Between neighbouring AA cells in a battery tray, one piece has to press on the minus end of one cell and carry the current to the plus contact of the next, 15.4 mm away. There it is riveted under a brass eyelet, 2.5 mm thick with a 4 mm flange. Both contacts lie on the same flat plastic wall. The longest cell leaves 4.1 mm between wall and cell, and a short one about 5.4 mm. The push should stay between 6 and 9 N, for good contact without making the cells hard to fit, and up to 2.4 A flows. Each car uses three, so 60,000 a year.

A single length of 0.6 mm spring wire does both jobs, with no joint between spring and link. It starts as an eye of 2.6 mm inside, which fits the rivet and hides under its flange. A straight tail runs flat along the wall to the next bay and flows into a flat half turn at the spring's base.

The spring is a cone of three turns, from 3.7 mm radius down to 2.2, and ends in a smaller flat half turn that meets the cell. Each turn lies one wire thickness inside the last, so the turns can nest when pressed.

It stands 8.7 mm free. The rate works out at 79,000 x 0.6^4/(8 x 672) = 1.9 N/mm, where 672 is the sum of diameter cubed over the turns. That gives 8.8 N on the longest cell and about 6.3 N on a short one. The wire then sees about 770 MPa, which music wire bears. Nickel plating keeps the contact clean.

The part in build123d (millimetres):

```python
"""Link spring."""

import math
from build123d import *

BAY_PITCH = 15.4
WIRE_D, SPRING_EYE_R, SPRING_BASE_R, SPRING_PITCH = 0.6, 1.6, 4, 2.7  # 6 to 9 N on a cell
SPRING_RADII, SPRING_TIP_R = (3.7, 3.4, 3.1, 2.8, 2.5, 2.2), 1.9  # one for each half turn
END_SPRING_R = 3  # not used here: for an unlinked spring at the pack's minus lead, which doesn't narrow, so that its own eyelet passes through it


def polar(radius, degrees):
    return radius * math.cos(math.radians(degrees)), radius * math.sin(math.radians(degrees))


def spring_course(linked):
    """A contact spring as the wire is formed: start, heading in degrees, and steps (angle, radius, pitch) or (length,)."""
    cone = [(180, radius, SPRING_PITCH) for radius in SPRING_RADII] + [(180, SPRING_TIP_R, 0)]
    eye = [(90, SPRING_EYE_R, 0), (180, SPRING_EYE_R, 0)]
    if not linked:  # its eye lies within its own base
        closed = (180, END_SPRING_R, 0)
        return (0, -SPRING_EYE_R), 0, [*eye, (180, (SPRING_EYE_R + END_SPRING_R) / 2, 0), closed, *[(180, END_SPRING_R, SPRING_PITCH)] * len(SPRING_RADII), closed]
    slant = math.degrees(math.asin((SPRING_BASE_R - SPRING_EYE_R) / BAY_PITCH))  # its tail ends in an eye at the next bay
    x, y = polar(SPRING_EYE_R, 180 - slant)
    return (BAY_PITCH + x, y), 270 - slant, [*eye, (BAY_PITCH * math.cos(math.radians(slant)),), (180, SPRING_BASE_R, 0), *cone]


linked = True

(x, y), heading, steps = spring_course(linked)
points = [Vector(x, y, WIRE_D / 2)]
for step in steps:
    here = points[-1]
    if len(step) == 1:
        points += [here + Vector(*polar(step[0] * k / 12, heading)) for k in range(1, 13)]
        continue
    angle, radius, pitch = step
    centre = here + Vector(*polar(radius, heading + 90))
    points += [centre + Vector(*polar(radius, heading - 90 + turn), pitch * turn / 360) for turn in range(30, angle + 1, 30)]
    heading += angle
with BuildPart() as spring:
    with BuildLine():
        path = Spline(points)
    with BuildSketch(Plane(path @ 0, z_dir=path % 0)):
        Circle(WIRE_D / 2)
    sweep(path=path, binormal=path.moved(Location((0, 0, WIRE_D))))

result = spring.part
```
